Design a removable cover for the rear bays of a cleaning line, behind which lie pipes and tanks that one person must be able to reach for service. The opening between the frame tubes is 720 mm wide and 1,053 mm high; across its top and bottom run strips 25 mm high, ending 20 mm short of each side, with their front faces 3.2 mm behind the frame's outer face. Each strip has two M5 threads, 325 mm either side of the middle and 12.5 mm from the opening's edge; the cover carries no load but its own weight, must not stand proud of the frame, gets splashed and wiped, and 60 are needed a year.

One person has to lift this cover off, so it is thin: 1.2 mm stainless 304 weighs about 7.4 kg at this size. Laser cutting and two folds make it without tooling.

The face is 715 × 1,048 mm, which leaves a 2.5 mm gap all round for welded frames that are not quite square. It lies on the strips and ends 2 mm below the frame's outer face.

A sheet this tall would flap, so both upright edges are returned 15 mm. The strips stop 20 mm short of the sides, and the returns pass beside them. The top and bottom edges stay flat, because a return there would run into the strips.

Four 6.5 mm holes take the M5 screws, with 0.75 mm of play each way for strips welded slightly off. Ordinary button heads miss the brief here: they are 2.75 mm high on a face that lies 2 mm deep, and stand 0.75 mm proud of the frame. So the screws are M5 with extra-low heads, 1.5 mm high and at least 9 mm across, which end 0.5 mm below the frame's face and still cover the holes. They are bought, and the program has only their holes.

CAD program (FreeCAD, mm):

```python
"""Rear panel."""

import FreeCAD as App
import Part
from FreeCAD import Vector

BASE_TUBE = (60, 60, 2)
FRAME_TUBE = (40, 40, 2)
TOP_TUBE = (40, 50, 2)
BASE = BASE_TUBE[0]
FRAME = FRAME_TUBE[0]
SHEET = 2
SKIN = 1.2
CLEAR = {3: 3.4, 4: 4.5, 5: 5.5, 6: 6.6, 8: 9}  # clearance holes, ISO 273
BAY = 760
BASE_Z = 100
BASE_TOP = BASE_Z + BASE
DECK_Z = 1265
FRAME_TOP = DECK_Z - SHEET
TOP_RAIL_Z = FRAME_TOP - TOP_TUBE[1]
PANEL_GAP = 2.5
PANEL_RETURN = 15
BAY_OPEN = BAY - FRAME
FULL_OPEN = TOP_RAIL_Z - BASE_TOP
STRIP = (5, 25)
PANEL_SCREW_IN = 35
PY = Vector(0, 1, 0)


def corners(a, b):
    """The four corners of a rectangle of a x b about the origin."""
    return [(u * a / 2, v * b / 2) for u in (-1, 1) for v in (-1, 1)]


def rounded_block(width, depth, length, y, z, radius):
    """A block centred on x = 0, with its two upright edges at y rounded."""
    block = Part.makeBox(width, depth, length, Vector(-width / 2, y, z))
    edges = [e for e in block.Edges
             if abs(e.CenterOfMass.y - y) < 1e-6 and abs(e.CenterOfMass.z - z - length / 2) < 1e-6]
    return block.makeFillet(radius, edges)


def channel(width, height, t, length, z):
    """An upright U of folded sheet, open toward +y, that starts at z."""
    outside = rounded_block(width, height, length, 0, z, 2 * t)
    inside = rounded_block(width - 2 * t, height, length, t, z, t)
    return outside.cut(inside)


def panel_screws(width, height):
    """Places (x, z) of the screws in an opening, from the middle of its lower edge."""
    return [(x, height / 2 + z) for x, z in corners(width - 2 * PANEL_SCREW_IN, height - STRIP[1])]


def panel_face(width, height):
    """The sheet for an opening, with its sides returned toward +y."""
    sheet = channel(width - 2 * PANEL_GAP, PANEL_RETURN, SKIN, height - 2 * PANEL_GAP, PANEL_GAP)
    # M5 with extra-low heads, 1.5 high, which end 0.5 below the frame's face
    holes = [Part.makeCylinder((CLEAR[5] + 1) / 2, SKIN, Vector(x, 0, z), PY)
             for x, z in panel_screws(width, height)]
    return sheet.cut(holes)


result = panel_face(BAY_OPEN, FULL_OPEN)
Part.show(result)
```
